Design a toy van's opening roof. Hinge axis x, y forward, z up, in mm, roof shut.

It lies in a recess 137 wide, y −159 to 6.5, floor at z 0, sunk 3 from y −17 and open from y −6, over a hole 128 wide, y −152 to −17. A finger notch 24 wide, floor at z −1.5, lies behind the free edge. A 3 mm rod on the axis passes knuckles 3.6 thick at x 0, ±28 and ±56.

Below the recess and the fixed roof in front of it (underside z 0.8) are:
- a stop beam, front face y −7.2, foot z −15, met at 100°;
- a tie parallel to it, rear face y 24, foot z −10;
- guard ribs 1.5 thick at x ±5.15, ±11.05, ±16.95, ±22.85, ±61.15, ±67.05;
- toothed ribs at x ±42, 3.6 over the teeth, with hollows for 0, 76 and 100° on a 22 radius, the one for 0° at y 21, z −6.5, and guards 5.9 to each side.

Lift under 5 N, pull 90 N, lean 150 N. 60,000 a year.

The lid has to be panel, hinge, stop and catch at once, so it is one PP moulding. The 2.2 mm skin is crowned to 8.2 mm and ribbed below. It is 136 mm wide. The knuckles centre it, with 0.3 mm a side; the recess leaves 0.5 mm beside the rim and 1 mm behind it, and the hole 0.8 mm beside the inner rib.

The barrel is 9.4 mm across. Its rod groove opens alternately upward and downward, which leaves six straps and saves a core pin 135 mm long.

Fourteen tongues reach 15 mm past the axis and meet the beam at 100°. They are 1.7 or 3.4 mm wide, to pass between the guards.

Four leaves stand in pairs astride the toothed ribs. Each tooth bends them 0.9 mm. They thin from 2.5 to 1.3 mm toward the tip, which gives them room to bend beside the guards.

A lip stands 3 mm out over the notch for the finger. The weak spot is the middle: 150 N on a 30 mm patch is estimated at 25 MPa, about PP's yield.

The part in CadQuery (millimetres):

```python
"""Lid."""

import math
import cadquery as cq

WALL = 2.2
GAP, PLAY = 0.3, 0.2  # between mouldings, and what is added to it at the guard ribs
ROOF = 174
HINGE_Y = 45
HINGE_Z = 171
LID_W, LID_L, LID_R, LID_H, LID_CROWN = 136, 158, 7.5, 8.2, 3.4
GRIP_W = 24
GRIP_OUT = 3
GRIP_Z = 4
OPENING, SLOT, LEDGE_DROP = (-64, 64, -107, 28), (39, 51.5), 3
KNUCKLE_PITCH, KNUCKLE_T, BARREL_R, BARREL_L = 28, 3.6, 4.7, 135.2
EYE_D, STRAP_W, RAMP_L = 3.3, 5, 18  # the lid's top slopes down to its barrel, so that no gap opens there for a finger
TONGUE_L, TONGUE_TIP = 15, -1  # wide open, the lid's tongues meet a beam under the roof
LEAF_X, LEAF_T, LEAF_Z, PIP = 2.4, 2.5, (-4.2, 0.4), (21, -6.5)  # two pairs of leaves on the lid, each astride a toothed rib, and y, z of their pips
LEAF_TAPER = 3.7  # degrees; a leaf thins toward its tip, which so has room to bend beside its guard
GUARD_T, GUARD_PITCH = 1.5, 5.9  # tongues and leaves swing between guard ribs, in slots that refuse a 5 mm rod and so a finger
PIP_D = 4.4
PIP_H = 1.5
SIGN_Y, SIGN_Z, SIGN_A, SIGN_B, SCALLOPS = -66, 4.5, 35, 30, 16
RIB_T, ARCH_RIBS, LONG_RIB_X, SHORT_RIB_END = 2.6, ((21.7, -58.5), (8.7, -47.5)), 8.8, -116  # an arch is (half width, y of its crown)
KNUCKLES = [k * KNUCKLE_PITCH for k in range(-2, 3)]
BAYS = [x + KNUCKLE_PITCH / 2 for x in KNUCKLES[:-1]]  # the middles between the knuckles
DETENTS = (BAYS[0], BAYS[-1])
TONGUE_GUARDS = [x + KNUCKLE_PITCH / 2 + (k - 1.5) * GUARD_PITCH for x, n in ((KNUCKLES[2], 4), (KNUCKLES[4], 2)) for k in range(n)]  # on the right


def slope(degrees):
    return math.tan(math.radians(degrees))


def span(x0=-200, x1=200, y0=-200, y1=200, z0=-200, z1=200):
    """A plain box between limits."""
    return cq.Workplane(origin=(x0, y0, z0)).box(x1 - x0, y1 - y0, z1 - z0, centered=False)


def prism(points, x0, x1):
    """An outline of y, z points, drawn from x0 to x1."""
    return cq.Workplane("YZ", origin=(x0, 0, 0)).polyline(points).close().extrude(x1 - x0)


def pad(x0, x1, y0, y1, z0, z1, r=0, *, angle):
    """A drafted block with corners r."""
    def outline(inset):
        sketch = cq.Sketch().rect(x1 - x0 - 2 * inset, y1 - y0 - 2 * inset)
        return sketch.vertices().fillet(r - inset) if r else sketch

    far = outline(abs(z1 - z0) * slope(angle)).moved(cq.Location(cq.Vector(0, 0, z1 - z0)))
    return (
        cq.Workplane(origin=((x0 + x1) / 2, (y0 + y1) / 2, z0))
        .placeSketch(outline(0), far)
        .loft(ruled=True)
    )


def within(oblong, by):
    x0, x1, y0, y1 = oblong
    return x0 + by, x1 - by, y0 + by, y1 - by


def both(*shapes):
    return [*shapes, *[shape.mirror("YZ") for shape in shapes]]


def rod_room(x0, x1, way, depth=6):
    """A groove for the hinge rod, which lies on the x axis, open upward (way 1) or downward (way -1).
    Grooves of both ways side by side shut the rod in, and none is an undercut."""
    r = EYE_D / 2
    mouth = r + depth * slope(1)
    flare = depth * slope(3)
    ends = (
        cq.Workplane("XZ", origin=(0, depth, 0))
        .polyline([(x0 + flare, -way * depth), (x1 - flare, -way * depth),
                   (x1 + flare, way * depth), (x0 - flare, way * depth)])
        .close()
        .extrude(2 * depth)
    )
    return (
        cq.Workplane("YZ", origin=(x0 - 1, 0, 0))
        .moveTo(-r, 0)
        .threePointArc((0, -way * r), (r, 0))
        .lineTo(mouth, way * depth)
        .lineTo(-mouth, way * depth)
        .close()
        .extrude(x1 - x0 + 2)
        .intersect(ends)
    )


CLEAR_KNUCKLE, CLEAR_RIB = KNUCKLE_T / 2 + GAP + 0.1, GUARD_T / 2 + GAP + PLAY
NOTCHES = [pad(x - CLEAR_KNUCKLE, x + CLEAR_KNUCKLE, -6.5, TONGUE_L + 1, -6, 10, angle=0.6) for x in KNUCKLES]
SLITS = both(*[pad(x - CLEAR_RIB, x + CLEAR_RIB, -6.5, TONGUE_L + 1, 0, z, angle=-0.6) for x in TONGUE_GUARDS for z in (-6, 10)])


def crown(drop):
    """All that lies under the lid's curved top, lowered by drop."""
    r = (LID_W / 2) ** 2 / (2 * LID_CROWN)
    return cq.Workplane("XZ", origin=(0, 30, LID_H - drop - r)).circle(r).extrude(LID_L + 40)


def sign(grow, z):
    """The scalloped oval that is sunk in the lid for its label, from z up."""
    def spot(k, out, up):
        turn = 2 * math.pi * k / SCALLOPS
        return cq.Vector((SIGN_A + out) * math.cos(turn), SIGN_Y + (SIGN_B + out) * math.sin(turn), up)

    def oval(out, up):
        return cq.Wire.assembleEdges([
            cq.Edge.makeThreePointArc(spot(k, out - 1.2, up), spot(k + 0.5, out, up), spot(k + 1, out - 1.2, up))
            for k in range(SCALLOPS)
        ])

    return cq.Workplane(obj=cq.Solid.makeLoft([oval(grow, z), oval(grow + 1, z + LID_H)], True))


def hoop(half, y0, r):
    """A U-shaped rib under the lid, from its bend at y0 to the barrel."""
    oblong, z = (-half, half, y0, 60), GAP - LEDGE_DROP
    return (
        pad(*oblong, LID_H, z, r, angle=1)
        .faces("<Z").edges().fillet(0.6)
        .cut(pad(*within(oblong, RIB_T), LID_H, z, r - RIB_T, angle=-1))
        .intersect(span(y1=-3.3))
    )


def ramp(drop):
    """All that lies above and before the slope from the lid's top down to its barrel, lowered by drop."""
    points = [(0, -1), (30, -1), (30, 20), (-RAMP_L, LID_H + 0.2), (0, BARREL_R - 0.3)]
    return prism([(y, z - drop) for y, z in points], -LID_W, LID_W)


def tongue(x0, x1):
    """Runs on from the barrel and lies under the cab roof when the lid is shut."""
    knee = (SLOT[1] - HINGE_Y - GAP, ROOF - WALL - GAP - HINGE_Z)
    return prism([(0, -BARREL_R), (TONGUE_L, -BARREL_R), (TONGUE_L, TONGUE_TIP), knee, (0, BARREL_R - 0.5)], x0, x1)


def leaf():
    """Stands on the +x side of a toothed rib at x = 0. Its foot passes under the stop beam and carries the pip."""
    (low, high), (y, z), r = LEAF_Z, PIP, PIP_D / 2 + 0.1

    def plan(up):
        """The leaf's thickness along y, at a height above the pip."""
        x0, x1 = LEAF_X + up * slope(0.6), LEAF_X + LEAF_T - up * slope(0.6)
        tip = x1 - (30 - BARREL_R) * slope(LEAF_TAPER)
        points = [(x0, -1), (x1, -1), (x1, BARREL_R), (tip, 30), (x0, 30)]
        return cq.Wire.makePolygon([cq.Vector(px, py, z + up) for px, py in points], close=True)

    pip = cq.Solid.makeCone(PIP_D / 2 + 0.05, PIP_D / 2 - PIP_H, PIP_H + 0.05,
                            cq.Vector(LEAF_X + 0.05, y, z), cq.Vector(-1, 0, 0))
    return (
        prism([(0, low), (y - r, low), (y - r, z - r), (y + r, z - r), (y + r, high), (0, high)],
              LEAF_X - 1, LEAF_X + LEAF_T + 1)
        .edges("|X").edges("not <Y").fillet(1)
        .intersect(cq.Workplane(obj=cq.Solid.makeLoft([plan(-5), plan(10)], True)))
        .union(cq.Workplane(obj=pip))
    )


LUG_X = (KNUCKLES[-1] + KNUCKLE_T / 2 + BARREL_L / 2) / 2
STRAPS = [x + way * STRAP_W / 2 for x in (-LUG_X, *BAYS, LUG_X) for way in (-1, 1)]
UNDER_STRAPS = [rod_room(x0, x1, -1) for x0, x1 in zip(STRAPS[::2], STRAPS[1::2])]
GROOVE = [rod_room(x0, x1, 1) for x0, x1 in zip([-LID_W / 2, *STRAPS[1::2]], [*STRAPS[::2], LID_W / 2])]

half, lug = LID_W / 2, OPENING[3] - HINGE_Y + 0.7
frame, frame_end, sign_end = OPENING[1] - 0.7, OPENING[2] - HINGE_Y + 1, SIGN_Y - SIGN_B + 2

lid = (
    pad(-half, half, -LID_L, 20, 0, 10, LID_R, angle=3)
    .intersect(crown(0))
    .faces(">Z").edges().fillet(2.5)
)
hollow = (
    pad(*within((-half, half, -LID_L, WALL - BARREL_R - 0.2), WALL), 0, 10, 5, angle=3)
    .intersect(crown(WALL))
    .cut(sign(WALL, SIGN_Z - WALL))
    .cut(ramp(WALL))
)
lid = lid.cut(hollow)

# ribs: the frame that drops into the opening, two arches, two long ribs and a short one
ribs = [hoop(frame, frame_end, 8), *[hoop(r, y, r - 0.5) for r, y in ARCH_RIBS],
        *both(pad(LONG_RIB_X - RIB_T / 2, LONG_RIB_X + RIB_T / 2, frame_end + 1, sign_end, LID_H, GAP, angle=1)),
        pad(-RIB_T / 2, RIB_T / 2, SHORT_RIB_END, sign_end, LID_H, 2.5, angle=1)]
for rib in ribs:
    lid = lid.union(rib.intersect(crown(1)))
lid = lid.cut(sign(0, SIGN_Z)).cut(ramp(0))

# the finger lifts under this lip
lip = [(1, 0), (0, 0), (-0.1, GRIP_Z), (-GRIP_OUT, GRIP_Z), (0.2 - GRIP_OUT, GRIP_Z + 1.8), (1, GRIP_Z + WALL + 0.4)]
lid = lid.union(
    prism([(y - LID_L, z) for y, z in lip], -GRIP_W / 2, GRIP_W / 2)
    .edges(cq.selectors.NearestToPointSelector((0, 0.2 - GRIP_OUT - LID_L, GRIP_Z + 1.8)))
    .fillet(1)
)

# hinge: the barrel, its tongues and the rim's two lugs, drafted both ways from the axis
lid = lid.union(cq.Workplane("YZ").cylinder(BARREL_L, BARREL_R))
combs = tongue(KNUCKLES[1], KNUCKLES[3])
for comb in both(tongue(KNUCKLES[4], TONGUE_GUARDS[-1])):
    combs = combs.union(comb)
for slit in SLITS:
    combs = combs.cut(slit)
lid = lid.union(combs)
for shape in both(pad(half - WALL, half, lug, -3.3, 0, GAP - LEDGE_DROP, angle=1)):
    lid = lid.union(shape)
ends = [pad(-BARREL_L / 2, BARREL_L / 2, lug - 1, TONGUE_L, 0, z, angle=0.6) for z in (-6, 10)]
lid = lid.cut(span(y0=lug, z1=0).cut(ends[0])).cut(span(y0=-BARREL_R, z0=0).cut(ends[1]))
for one in both(leaf()):
    for x in DETENTS:
        lid = lid.union(one.translate((x, 0, 0)))
for room in [*UNDER_STRAPS, *GROOVE, *NOTCHES]:
    lid = lid.cut(room)

result = lid
```
